This barrel joins the two end covers of a small motor and holds its stator. Stations run from the barrel's rear face, angles about the shaft axis.

- Stator: steel stack, 64.10 ±0.042 mm across, from 13 to 38 mm, inserted from the rear. It must not slip under 1 N m with the barrel at 100 °C.
- A 3 mm key clocks the stack at 120°; its top is 34.2 mm from the axis.
- Covers seat at 0 and 48 mm. The front spigot is 61.94 mm across, the rear lugs 63.94 mm; both are 2.5 mm long.
- Three M4 screws per cover, 36 mm from the axis at 60°, 180° and 300°, reach up to 8.7 mm in.
- Rear face: M3 screws 35 mm out at ±35°, and a pair 34 mm out along 249°, 9.5 mm to either side; all reach up to 6 mm in.
- At most 90 mm across. Dry air.
- 6,000 a year.

The grip on a steel stack at 100 °C settles the bore. Aluminium 6061-T6 carries the heat out but outgrows steel by 11 x 10⁻⁶ x 64 x 80 = 0.056 mm. A 64 K7 seat leaves at least 0.049 mm of interference, and anodising adds about 0.012 mm, so the loosest pair still holds.

The barrel is turned from tube to 80 mm. The 8 mm wall leaves about 2 mm of metal on either side of each M4 thread. Threads are 10.5 mm deep for M4 and 7.5 mm for M3, more than the screws reach.

Past the stack the bore drops to 62 mm, which makes the shoulder at 38 mm and takes the front spigot. A relief 2 mm long and 64.6 mm across lets the stack seat squarely there. The 3.05 mm keyway runs the full length, so that a broach can pass and the key can slide in.

The part in build123d (millimetres):

```python
"""Shell."""

import math
from build123d import *

BODY_D = 80
LEAD_IN = 0.5
EDGE = 0.3
DRILL_POINT = 118
M3 = (3, 2.5, 3.2)
M4 = (4, 3.3, 4.5)
BOLT_R = 36
BOLT_ANGLES = (60, 180, 300)
SHELL_L = 48
STATOR_BORE, FRONT_BORE = 64, 62
RELIEF_D, RELIEF_W = 64.6, 2  # at the stator's shoulder
BOLT_THREAD, BOLT_DRILLED = 10.5, 13.5
BOARD_THREAD, BOARD_DRILLED = 7.5, 10
KEY_TOP = 34.2
KEY_ANGLE = 120
EXIT_ANGLE = 249
LEAD_CLAMP_R = 34
LEAD_SCREW_Y = 9.5
SHEET, SHEETS = 0.5, 50
STACK_L = SHEET * SHEETS
STACK_Z = 13
KEYWAY_W = 3.05
BOARD_SCREW_R = 35
BOARD_SCREW_ANGLE = 35
BODY_R = BODY_D / 2
STACK_END = STACK_Z + STACK_L
BOARD_SCREW_ANGLES = (-BOARD_SCREW_ANGLE, BOARD_SCREW_ANGLE)


def tan(degrees):
    return math.tan(math.radians(degrees))


def polar(r, angle):
    return r * math.cos(math.radians(angle)), r * math.sin(math.radians(angle))


def around(r, angles, z=0):
    return [Location((*polar(r, a), z), (0, 0, a)) for a in angles]


def outline(corners, plane=Plane.XY):
    """A sketch through corners (x, y); a third number rounds that corner."""
    with BuildSketch(plane) as flat:
        Polygon(*[c[:2] for c in corners], align=None)
        for c in corners:
            if len(c) > 2:
                fillet(flat.vertices().sort_by_distance(c[:2])[0], c[2])
    return flat.sketch


def section(corners):
    """A half section (radius, z) to revolve."""
    return outline(corners, Plane.XZ)


def tapped_hole(size, thread, drilled):
    """A blind tapped hole from z = 0 down, with its chamfer and the drill's point."""
    major, core = size[0] / 2, size[1] / 2
    with BuildPart() as hole:
        revolve(section([(0, 0), (major + 0.2, 0), (major, -0.2), (major, -thread), (core, -thread), (core, -drilled), (0, -drilled - core / tan(DRILL_POINT / 2))]), Axis.Z)
    return hole.part


def lead_screws(z=0):
    return [Rot(0, 0, EXIT_ANGLE) * Pos(LEAD_CLAMP_R, y, z) for y in (-LEAD_SCREW_Y, LEAD_SCREW_Y)]


bore, front = STATOR_BORE / 2, FRONT_BORE / 2
with BuildPart() as shell:
    revolve(section([
        (bore + LEAD_IN, 0), (BODY_R - EDGE, 0), (BODY_R, EDGE), (BODY_R, SHELL_L - EDGE), (BODY_R - EDGE, SHELL_L), (front + LEAD_IN, SHELL_L),
        (front, SHELL_L - LEAD_IN), (front, STACK_END), (RELIEF_D / 2, STACK_END), (RELIEF_D / 2, STACK_END - RELIEF_W), (bore, STACK_END - RELIEF_W), (bore, LEAD_IN)]), Axis.Z)
    with Locations(Rot(0, 0, KEY_ANGLE)):
        Box(KEY_TOP, KEYWAY_W, SHELL_L, align=(Align.MIN, Align.CENTER, Align.MIN), mode=Mode.SUBTRACT)  # sliding keyway, 3 D10 once anodised
    bolt_hole, small_hole = tapped_hole(M4, BOLT_THREAD, BOLT_DRILLED), tapped_hole(M3, BOARD_THREAD, BOARD_DRILLED)
    with Locations(*around(BOLT_R, BOLT_ANGLES, SHELL_L)):
        add(bolt_hole, mode=Mode.SUBTRACT)
    with Locations(*around(BOLT_R, BOLT_ANGLES)):
        add(bolt_hole, rotation=(180, 0, 0), mode=Mode.SUBTRACT)
    with Locations(*around(BOARD_SCREW_R, BOARD_SCREW_ANGLES)):
        add(small_hole, rotation=(180, 0, 0), mode=Mode.SUBTRACT)
    with Locations(*lead_screws()):
        add(small_hole, rotation=(180, 0, 0), mode=Mode.SUBTRACT)  # for the lead clamp

result = shell.part
```
